A linear actuator raises the seat of a care robot with its rider, and each of its two eyes is held by an M8 pin between a pair of these pieces, 20 mm apart. From the pin's axis, the steel surface that carries the pair is 23 mm away: at the lower end it lies below, in line with the push, and at the upper end beside it, so that the push acts across the piece. The actuator's housing begins 22 mm above the lower pin; a guard lies 21 mm beyond the upper one. The actuator can push with 2,500 N, half on each piece. Make 160 a year, one shape for all places.

The upper place decides the size, because there 1,250 N bends the piece over 23 mm. A plate 5 mm thick and 30 mm wide sees 1,250 × 23 / (5 × 30² / 6) = 38 MPa, which leaves S235 ample margin, also beside a weld. At the lower end the same plate is only pressed.

- It is cut flat by laser and welded along its straight 30 mm edge, so it needs no bend and no screws.
- The 8.4 mm hole lets the M8 pin in freely. The pin bears on it with 1,250 / (8 × 5) = 31 MPa.
- The plate ends 12 mm beyond the pin's axis. That keeps 7.8 mm of steel round the hole, 10 mm to the actuator's housing and 9 mm to the guard.
- The free corners have an 11 mm radius.

The model, in build123d:

```python
"""Ram lug."""

import math
from functools import cache
from build123d import *

LUG_T = 5
LUG_REACH = 23
X, Y, Z = Vector(1, 0, 0), Vector(0, 1, 0), Vector(0, 0, 1)
LOW = (Align.CENTER, Align.CENTER, Align.MIN)
CUT = Mode.SUBTRACT


def barrel(d, z0, z1, at=Location(), mode=Mode.ADD):
    with Locations(at * Pos(0, 0, min(z0, z1))):
        Cylinder(d / 2, abs(z1 - z0), align=LOW, mode=mode)


def outline(points):
    """A sketch through (u, v) corners; a third number rounds that corner."""
    with BuildSketch() as s:
        Polygon(*[p[:2] for p in points], align=None)
        for u, v, r in (p for p in points if len(p) == 3):
            fillet(s.vertices().sort_by_distance((u, v, 0))[0], r)
    return s.sketch


def mirrored(points):
    """A symmetric outline from its half at positive u."""
    return [*points, *((-p[0], *p[1:]) for p in reversed(points) if p[0])]


def prism(sketch, along, start, end, mode=Mode.ADD):
    """Extrudes a sketch along an axis; its u and v are y and z along X, x and z along Y, x and y along Z."""
    plane = Plane.YZ if along is X else Plane.XZ if along is Y else Plane.XY
    extrude(Pos(along * start) * (plane * sketch), abs(end - start), dir=along * math.copysign(1, end - start), mode=mode)


@cache
def make_ram_lug():
    with BuildPart() as lug:
        prism(outline(mirrored([(15, -LUG_REACH), (15, 12, 11)])), Z, -LUG_T / 2, LUG_T / 2)
        barrel(8.4, -LUG_T, LUG_T, mode=CUT)
    return lug.part


result = make_ram_lug()
```
